The right aileron of a drone is made in two lengths. This is the inner one, which carries the drive. Distances run outboard from its inner end and from the hinge axis.

- Length 399 mm; there the outer length is bonded on.
- A 2 mm hinge wire runs through the whole aileron. The wing root holds the wire from 4 mm beyond the inner end. One fixed lug, 3 mm thick and 4 mm in radius, holds it at 392 mm and must also locate the aileron sideways.
- The trailing edge lies 65 mm behind the axis and 6 mm below it.
- The wing skins end 4 mm ahead of the axis, with their inner faces 13.3 mm above and 12.5 mm below it.
- A horn sits underneath at 304 mm, its foot 10 mm below the axis. Two 2.2 mm screws, 11 mm behind the axis and 9 mm apart, come through from above.
- Travel ±20°. The pushrod pulls with up to 68 N, 29 mm from the axis.
- Low weight; up to 60 °C outdoors; 12 a year.

A hollow flap with a solid seat inside it suits sintered PA12, in one piece and without tooling. The skin is 0.8 mm thick, with 1 mm ribs between the horn and the inner end.

The nose is a 12.2 mm radius about the hinge, so its gap to the wing skins stays the same through the travel. Straight sides run back to a 1 mm trailing edge.

The pushrod's 68 N makes 2 N m at the horn. There the front of the section is solid, with a flat seat for the foot and sunk seats for the two screw heads on the other face, so the screws cannot crush a thin wall.

The lug's slot is 3.8 mm wide, which locates the aileron to 0.4 mm each way, and it clears the lug for 22° to both sides. At the outer end an 8 mm hollow spigot enters the other length for bonding. A 12 mm passage through ribs and ends lets out the loose powder.

CAD program (CadQuery, mm):

```python
"""Right inner aileron, in its place on the aircraft as it stands on its wheels: x forward, y to the left, z up from the floor.

It is drawn as the left one, from the hinge axis at the horn, with x forward, y toward the inner end and z down, and then mirrored.
"""

import math
import cadquery as cq

GLUE = 0.1  # bond line
PRINT_WALL = 0.8
WING_LE = 85
WING_CHORD = 285
WING_Z = -6
PANEL_Y = 172
HINGE_RIB_Y = 568
SPIGOT = 8
WIRE_D = 2
LUG_W = 3
LUG_R = 4
LUG_PLAY = 0.4  # to each side of the lug that locates a surface
AILERON_GAP = 4  # at each end, for 2.1 of growth at 70 C, 1.2 of print tolerance and the lug's play
AILERON_X = -135
AILERON_Z = 0
AILERON_R = 12.2
AILERON_YS, AILERON_HORN_Y = (PANEL_Y + AILERON_GAP, 575), 480
RIBS = (100, 200)
HORN_SCREWS = [(-11, -4.5), (-11, 4.5)]
HORN_SEAT = 10  # height of the horn's foot
SCREW_SEAT = 8.5
THROW = 20  # to each side of neutral
WHEEL_D = 75
MAIN_AXLE, NOSE_AXLE = (-187, -523), (496, -555)
STANCE_PITCH = math.degrees(math.atan2(MAIN_AXLE[1] - NOSE_AXLE[1], NOSE_AXLE[0] - MAIN_AXLE[0]))

chord = WING_CHORD - WING_LE + AILERON_X
droop = AILERON_Z - WING_Z


def about(middle, size):
    return middle - size / 2, middle + size / 2


def polar(r, angle):
    return r * math.cos(math.radians(angle)), r * math.sin(math.radians(angle))


def barrel(x, z, d, y0, y1):
    return cq.Workplane("XZ", origin=(x, y0, z)).circle(d / 2).extrude(y0 - y1)


def teardrop(y0, y1, wall=0.0):
    """A round nose about the hinge, with straight sides to a trailing edge 1 mm thick; inside a wall, the sides meet in a point."""
    def touch(up):
        x, z = -chord, droop + up * 0.5
        return math.degrees(math.atan2(z, x) % (2 * math.pi) - up * math.acos(AILERON_R / math.hypot(x, z)))

    r, upper, lower = AILERON_R - wall, touch(1), touch(-1)
    if wall:
        tail = [polar(r / math.cos(math.radians((lower - upper) / 2)), (upper + lower) / 2)]
    else:
        tail = [(-chord, droop - 0.5), (-chord, droop + 0.5)]
    profile = cq.Workplane("XZ", origin=(0, y0, 0)).moveTo(*polar(r, upper)).threePointArc((r, 0), polar(r, lower))
    for point in tail:
        profile = profile.lineTo(*point)
    return profile.close().extrude(y0 - y1)


y0, y1 = AILERON_HORN_Y - AILERON_YS[1], AILERON_HORN_Y - AILERON_YS[0]
lug_y = AILERON_HORN_Y - HINGE_RIB_Y
slot = LUG_W + 2 * LUG_PLAY

# A hollow flap along the hinge y
solid = sorted([(y0, y0 + 1.2), (y1 - 1.2, y1), *(about(y, 1) for y in RIBS), about(lug_y, slot + 3.2), (-9, 9)])
aileron = teardrop(y0, y1)
for (_, a), (b, _) in zip(solid, solid[1:]):
    aileron = aileron.cut(teardrop(a, b, PRINT_WALL))

# behind the horn's seat the aileron is hollow again
front = cq.Workplane("XY", origin=(-18, 0, 0)).box(40, 20, 40, centered=(False, True, True))
aileron = aileron.cut(teardrop(-8, 8, PRINT_WALL).cut(front))

aileron = aileron.cut(barrel(0, 0, WIRE_D + 0.4, y0, y1))
drain = -24
aileron = aileron.cut(barrel(drain, droop * drain / -chord, 12, y0, y1))  # lets the powder out

# Slot for the lug, open to the front over the throw
slot_r, swing = LUG_R + 0.4, THROW + 2
(ax, az), (bx, bz) = polar(slot_r, 90 + swing), polar(2 * AILERON_R, swing)
lug_slot = (
    cq.Workplane("XZ", origin=(0, lug_y, 0))
    .moveTo(ax, az)
    .threePointArc((-slot_r, 0), (ax, -az))
    .lineTo(ax + bx, -az - bz)
    .lineTo(ax + bx, az + bz)
    .close()
    .extrude(slot / 2, both=True)
)
aileron = aileron.cut(lug_slot)

# Seats for the horn and its screws
horn = cq.Workplane("XY", origin=(-9, 0, HORN_SEAT)).box(12.6, 15.6, 10, centered=(True, True, False))
screws = cq.Workplane("XY", origin=(0, 0, -20)).pushPoints(HORN_SCREWS).circle(1.2).extrude(40)
heads = cq.Workplane("XY", origin=(0, 0, -SCREW_SEAT)).pushPoints(HORN_SCREWS).circle(2.3).extrude(-10)
aileron = aileron.cut(horn).cut(screws).cut(heads)

# Spigot at the outer end
spigot = teardrop(y0 - SPIGOT, y0, PRINT_WALL + GLUE).cut(teardrop(y0 - SPIGOT, y0, 2 * PRINT_WALL + GLUE))
aileron = aileron.union(spigot)

result = (
    aileron.mirror("XY")
    .translate((AILERON_X - MAIN_AXLE[0], -AILERON_HORN_Y, AILERON_Z - MAIN_AXLE[1]))
    .rotate((0, 0, 0), (0, 1, 0), -STANCE_PITCH)
    .translate((0, 0, WHEEL_D / 2))
)
```
